This part guides the sprung drive wheel of a driverless pallet vehicle up and down. It stands between two level bracket arms 217.5 mm apart, with a 1 mm shim on top, and an M12 bolt comes through each arm. Heights are from its lower end. A plain bush with a 25.06 mm bore covers 29 to 141 mm at rest and moves 15 mm each way. Above it, an adjustable M24 x 1.5 spring seat with a lock nut fills 164 to 201 mm of height, below the upper arm. Below it, a 25 mm circlip at 3 mm carries the lower buffer. The wheel pulls with up to 1.6 kN at the floor, 53.5 mm below the lower end. The firm needs 96 a year.

A pull of 1.6 kN below the lower arm loads that end with 2.0 kN. With the bush at the top of its travel, its mouth is 44 mm up, so the post sees 88 Nm there. On 25 mm that is 57 MPa, which C45 carries easily.

Wear matters more than strength. I turn the post from bar, induction harden the running length and grind it to 24.99 mm, up to 155.5 mm, where a 1 mm chamfer begins. The raised bush ends at 156.3 mm, so its last 0.8 mm stands over the chamfer. That is under 1% of its 112 mm, and the rest stays on ground steel. I polish the chamfer's edge, so that it can't scrape the bush.

Above that, a 21.5 mm relief lets the thread tool run out, and M24 x 1.5 continues to the top at 216.5 mm. The thread is smaller than the running diameter, so the bush slips on over it. Both ends have M12 threads 26 mm deep. The 1.3 mm circlip groove keeps buffer and spring together before the post is bolted in.

CAD program (FreeCAD, mm):

```python
"""Post. Hardened where the bearing runs; M24 x 1.5 for the spring seat. Its circlip keeps the spring loaded on the bench."""

import math
import FreeCAD as App
import Part
from FreeCAD import Vector

POST_LOW = 53.5
POST_TOP = 270
POST_THREAD = 56
CLIP_Z = 3
CLIP_GROOVE = 23.9
CLIP_W = 1.3
POST_OUT = [(24.99, POST_TOP - POST_LOW - POST_THREAD - 4), (21.5, POST_TOP - POST_LOW - POST_THREAD), (24, POST_TOP - POST_LOW)]
TAP_DEEP = {6: 18, 8: 20, 10: 24, 12: 26}  # thread length in blind holes


def contour(steps, edge=0.5):
    """(radius, z) along a stepped outside, with a lead-in chamfer on every outer edge."""
    points, start = [], 0
    for k, (d, end) in enumerate(steps):
        before = (d - steps[k - 1][0]) / 2 if k else 2 * edge
        after = (d - steps[k + 1][0]) / 2 if k + 1 < len(steps) else 2 * edge
        points += [(d / 2 - min(edge, before), start), (d / 2, start + min(edge, before))] if before > 0.1 else [(d / 2, start)]
        points += [(d / 2, end - min(edge, after)), (d / 2 - min(edge, after), end)] if after > 0.1 else [(d / 2, end)]
        start = end
    return points


def section(outside, edge=0.5):
    """Half section of a turned piece."""
    points = contour(outside, edge) + [(0, outside[-1][1]), (0, 0)]
    points.append(points[0])
    return Part.Face(Part.makePolygon([Vector(r, 0, z) for r, z in points]))


def tap_drill(size):
    """Core drill of a blind thread, and its depth."""
    pitch = {6: 1, 8: 1.25, 10: 1.5, 12: 1.75}[size]
    return {6: 5, 8: 6.8, 10: 8.5, 12: 10.2}[size], TAP_DEEP[size] + math.ceil(3 * pitch)


def tapped(body, size, face, into):
    """Blind thread along z."""
    core, deep = tap_drill(size)
    start, direction = Vector(0, 0, face), Vector(0, 0, into)
    body = body.cut(Part.makeCylinder(size / 2, TAP_DEEP[size], start, direction))
    return body.cut(Part.makeCylinder(core / 2, deep, start, direction))


post = section(POST_OUT, edge=1).revolve(Vector(0, 0, 0), Vector(0, 0, 1), 360)

clip_at = Vector(0, 0, CLIP_Z)
groove = Part.makeCylinder(CLIP_GROOVE / 2 + 2, CLIP_W, clip_at).cut(Part.makeCylinder(CLIP_GROOVE / 2, CLIP_W, clip_at))
post = post.cut(groove)

post = tapped(post, 12, 0, 1)
post = tapped(post, 12, POST_OUT[-1][1], -1)

result = post.removeSplitter()
Part.show(result)
```
